The hollow base of a robot arm is open underneath, and wiring lies inside. This part closes it against dust and fingers, and comes off for service. The base then stands flat on a machine frame.

- Recess in the base's floor face, 5 mm deep. Datum: the shoulder axis, x forward
- Recess outline: a circle of radius 83 joined to a rectangle from x −155, y ±61, with 10 mm corners; the inner corners between them have radius 28
- Four M4 threads in the recess floor at x −132, y ±55.5 and x 55, y ±55
- Nothing may stand below the floor face
- Carries no load but its own weight
- Indoors, 200 a year

Nothing loads this cover, so it is a flat blank, laser-cut from 5052 sheet. The outline follows the recess with a 0.5 mm gap all round, enough for a cast base with a milled pocket.

Thickness is settled by the recess. It is 5 mm deep and an M4 button head is 2.2 mm high. With 2 mm sheet the heads end 0.8 mm inside the floor face; 3 mm sheet would push them 0.2 mm out, and the base would rock. So the holes stay plain 4.5 mm clearance holes with no countersink, and the laser does the whole part.

CAD program (FreeCAD, mm):

```python
"""Floor cover."""

import math

import FreeCAD as App
import Part
from FreeCAD import Vector

CLEARANCE = {3: 3.4, 4: 4.5, 5: 5.5, 6: 6.6, 10: 11}
COLUMN_R = 78
BOX_HALF = 56
BLEND_R = 28
FLOOR_LAP = 5
FLOOR_BACK = -155
FLOOR_COVER_T = 2
FLOOR_SCREWS = [(x, side * y) for x, y in ((-132, 55.5), (55, 55)) for side in (-1, 1)]


def floor_outline(gap=0.0):
    column_r = COLUMN_R + FLOOR_LAP - gap
    half = BOX_HALF + FLOOR_LAP - gap
    back = FLOOR_BACK + gap
    corner_r = 2 * FLOOR_LAP - gap
    blend_r = BLEND_R + gap

    # centre of the blend between the straight side and the column circle
    blend_y = half + blend_r
    blend_x = -math.sqrt((column_r + blend_r) ** 2 - blend_y ** 2)
    end = math.atan2(blend_y, -blend_x)
    mid = (math.radians(90) + end) / 2
    diag = corner_r * math.sqrt(0.5)

    # one side from the back to the column, then the other side back again
    a = [
        Vector(back, -half + corner_r, 0),
        Vector(back + corner_r - diag, -half + corner_r - diag, 0),
        Vector(back + corner_r, -half, 0),
        Vector(blend_x, -half, 0),
        Vector(blend_x + blend_r * math.cos(mid), -blend_y + blend_r * math.sin(mid), 0),
        Vector(blend_x + blend_r * math.cos(end), -blend_y + blend_r * math.sin(end), 0),
    ]
    b = [Vector(p.x, -p.y, 0) for p in reversed(a)]

    curves = [
        Part.Arc(a[0], a[1], a[2]),
        Part.LineSegment(a[2], a[3]),
        Part.Arc(a[3], a[4], a[5]),
        Part.Arc(a[5], Vector(column_r, 0, 0), b[0]),
        Part.Arc(b[0], b[1], b[2]),
        Part.LineSegment(b[2], b[3]),
        Part.Arc(b[3], b[4], b[5]),
        Part.LineSegment(b[5], a[0]),
    ]
    return Part.Face(Part.Wire([c.toShape() for c in curves]))


cover = floor_outline(0.5).extrude(Vector(0, 0, FLOOR_COVER_T))
for x, y in FLOOR_SCREWS:
    cover = cover.cut(Part.makeCylinder(CLEARANCE[4] / 2, FLOOR_COVER_T + 2, Vector(x, y, -1)))

result = cover
Part.show(result)
```
